- Closes a machine vise by hand. Datum: closed gripping face (x, rearward).
- Nut: Tr36x6 left hand, 90 long, from x 50–140 to 400–490.
- Pull is taken at the front by a 51208 thrust bearing, bore 40, x −51 to −32, with a loose ring (bore 40.1) ahead of it to −63. The screw needs a shoulder there.
- Lip seal for a 48 shaft, x −79.5 to −71.5. Bush, bore 40, x −31 to −11.
- Rear bore 28 H7 up to x 548; behind it a collar M28x1.5, 16 long, locked by an M8 dog point. End play 0.1 to 0.35.
- Handle socket 22 square, used at either end.
- Seal and jaw enclose bearing and bush, which need grease.
- 62 kN pull, 195 N m. It is fitted from the front; 1,000 a year.

Fitted from the front, the screw must get smaller towards the rear: head 48, bearing seat 40, thread 36, rear journal 27.95. The journal passes the nut's bore.

The weakest section in the pull is the 28.5 relief ahead of the thread: 62,000 / 638 = 97 N/mm², about 120 with the torque. Tempered 42CrMo4 bar carries that easily. It is turned from 50 mm bar and the thread is cut against the tailstock.

The 20 long head is both thrust shoulder and seal track. The thread runs from x 12 to 478, so the nut's last 12 mm are free when fully open. Crests are broken 0.2.

Six holes round the rear end take the collar's dog point. At 1.5 pitch they step the end play by 0.25, which fits the 0.1 to 0.35 band.

Both ends have squares, 21.8 across and 28 long. A drilled way from a nipple thread in the front end feeds the bearing and bush.

CAD program (CadQuery, mm):

```python
"""Lead screw."""

import cadquery as cq
from math import radians, tan

PLAY = 0.05
CHAMFER = 1
BREAK, CREST_BREAK = 0.4, 0.2  # off cut edges that a hand meets, and off the screw's crests
BOSS_END = 548
BEARING_X = -32
BEARING_BORE = 40
BEARING_H = 19
THREAD_D = 36
PITCH = 6
ROOT_D = 29
ROOT_W = 2.1
FLANK = 15
CREST_CUT_D = THREAD_D - (THREAD_D - ROOT_D) * tan(radians(FLANK)) - 2 * CREST_BREAK  # tip of the 90 degree cut that breaks the crests
SCREW_START, THREAD_START, THREAD_END, SCREW_END = -121, 12, 478, 604
SHANK_D, TAIL_D, SQUARE, SQUARE_PLAY, SQUARE_L, CENTRE_D = 28, 26, 22, 0.2, 28, 8
CENTRE_DEPTH = CENTRE_D / 2 / tan(radians(30))
COLLAR_L = 16
END_PLAY = 0.2
COLLAR_TURN = -30
HEAD_D, HEAD_L = 48, 20  # the screw's own shoulder
THRUST_L = 12
THRUST_X, COLLAR_X = BEARING_X - BEARING_H - THRUST_L, BOSS_END + END_PLAY
HEAD_X = THRUST_X - HEAD_L
TAIL_X = BOSS_END + COLLAR_L
SHANK, JOURNAL, POINT, RUNOUT_D = SHANK_D - PLAY, BEARING_BORE - PLAY, 3, ROOT_D - 0.5
JOURNAL_X, GREASE_X, GREASE_D, GREASE_DEPTH = BEARING_X - 4, BEARING_X - BEARING_H / 2, 3, 82
DOG_L = 4
DOG_HOLE_D = 6.5
DOG_FLOOR = 10.5
DOG_STEP = 60
DOG_SLOPE = tan(radians(31))  # the drill's cone, on which the point bears
NIPPLE_HOLE = (8, 1, 9)


def tap_drill(d, pitch):
    return round(d - pitch, 1)


def tapped(d, pitch, depth, drilled=0):
    """A blind tapped hole down from the origin, drilled at least three pitches deeper."""
    core, drilled = tap_drill(d, pitch) / 2, max(drilled, depth + 3 * pitch)
    return (
        cq.Workplane("XZ")
        .polyline([(0, 0), (0, -drilled - core * tan(radians(20))), (core, -drilled), (core, -depth), (d / 2, -depth), (d / 2, 0)])
        .close()
        .revolve(360, (0, 0, 0), (0, 1, 0))
    )


def thread_turn(root_d, mouth_d, crest_cut_d):
    """One turn of the trapezoidal groove about x, widened at the mouth by the 90 degree crest cut."""
    slope = tan(radians(FLANK))
    break_d = (crest_cut_d - root_d * slope) / (1 - slope)  # where the flanks meet the crest cut
    break_w = ROOT_W + (break_d - root_d) * slope
    mouth_w = ROOT_W + mouth_d - crest_cut_d
    side = [(root_d / 2, ROOT_W / 2), (break_d / 2, break_w / 2), (mouth_d / 2, mouth_w / 2)]
    path = cq.Wire.makeHelix(PITCH, PITCH, root_d / 2, lefthand=True)
    turn = (
        cq.Workplane("XZ")
        .polyline([(r, -w) for r, w in side] + side[::-1])
        .close()
        .sweep(path, isFrenet=True)
    )
    return turn.val().moved(cq.Location(cq.Plane.YZ()))


SCREW_FRONT = [(SCREW_START, SQUARE - CHAMFER), (SCREW_START + POINT, SHANK), (HEAD_X, SHANK), (HEAD_X, HEAD_D - 2 * (CHAMFER + BREAK)),
               (HEAD_X + BREAK, HEAD_D - 2 * CHAMFER), (HEAD_X + POINT, HEAD_D), (THRUST_X - BREAK, HEAD_D)]
SCREW_SEATS = [(THRUST_X, HEAD_D - 2 * BREAK), (THRUST_X, BEARING_BORE), (JOURNAL_X, BEARING_BORE), (BEARING_X, JOURNAL),
               (-POINT, JOURNAL), (0, JOURNAL - 2 * CHAMFER)]
SCREW_REAR = [(THREAD_START, THREAD_D), (THREAD_END - 4, THREAD_D), (THREAD_END, SHANK), (TAIL_X - CHAMFER, SHANK),
              (TAIL_X, TAIL_D), (SCREW_END - 2, TAIL_D), (SCREW_END, SQUARE - CHAMFER)]

groove = thread_turn(ROOT_D, THREAD_D + 1, CREST_CUT_D)

runout = [(0, RUNOUT_D), (THREAD_START, RUNOUT_D)]
centre_hole = [(SCREW_END, CENTRE_D), (SCREW_END - CENTRE_DEPTH, 0)]
profile = [(SCREW_START, 0), *SCREW_FRONT, *SCREW_SEATS, *runout, *SCREW_REAR, *centre_hole]
screw = (
    cq.Workplane("XY")
    .polyline([(x, d / 2) for x, d in profile])
    .close()
    .revolve(360, (0, 0, 0), (1, 0, 0))
)

for x in (SCREW_START, SCREW_END - SQUARE_L):
    screw = screw.cut(
        cq.Workplane("YZ", origin=(x, 0, 0))
        .circle(SHANK_D)
        .rect(SQUARE - SQUARE_PLAY, SQUARE - SQUARE_PLAY)
        .extrude(SQUARE_L)
    )

# grease way from the nipple to the bearing's balls and on to the bush
screw = screw.cut(tapped(*NIPPLE_HOLE, GREASE_DEPTH).rotate((0, 0, 0), (0, 1, 0), -90).translate((SCREW_START, 0, 0)))
screw = screw.cut(cq.Workplane("XY", origin=(GREASE_X, 0, 0)).circle(GREASE_D / 2).extrude(BEARING_BORE))

dog_hole = (
    cq.Workplane("XZ", origin=(COLLAR_X + COLLAR_L / 2, 0, 0))
    .polyline([
        (0, DOG_FLOOR - DOG_HOLE_D / 2 * DOG_SLOPE),
        (DOG_HOLE_D / 2, DOG_FLOOR),
        (DOG_HOLE_D / 2, DOG_FLOOR + DOG_L),
        (0, DOG_FLOOR + DOG_L),
    ])
    .close()
    .revolve(360, (0, 0, 0), (0, 1, 0))
)
for a in range(0, 360, DOG_STEP):
    screw = screw.cut(dog_hole.rotate((0, 0, 0), (1, 0, 0), COLLAR_TURN + a))

turns = [groove.moved(cq.Location((x, 0, 0))) for x in range(THREAD_START - PITCH, THREAD_END + PITCH, PITCH)]
screw = screw.cut(cq.Workplane("XY").newObject(turns))

result = screw
```
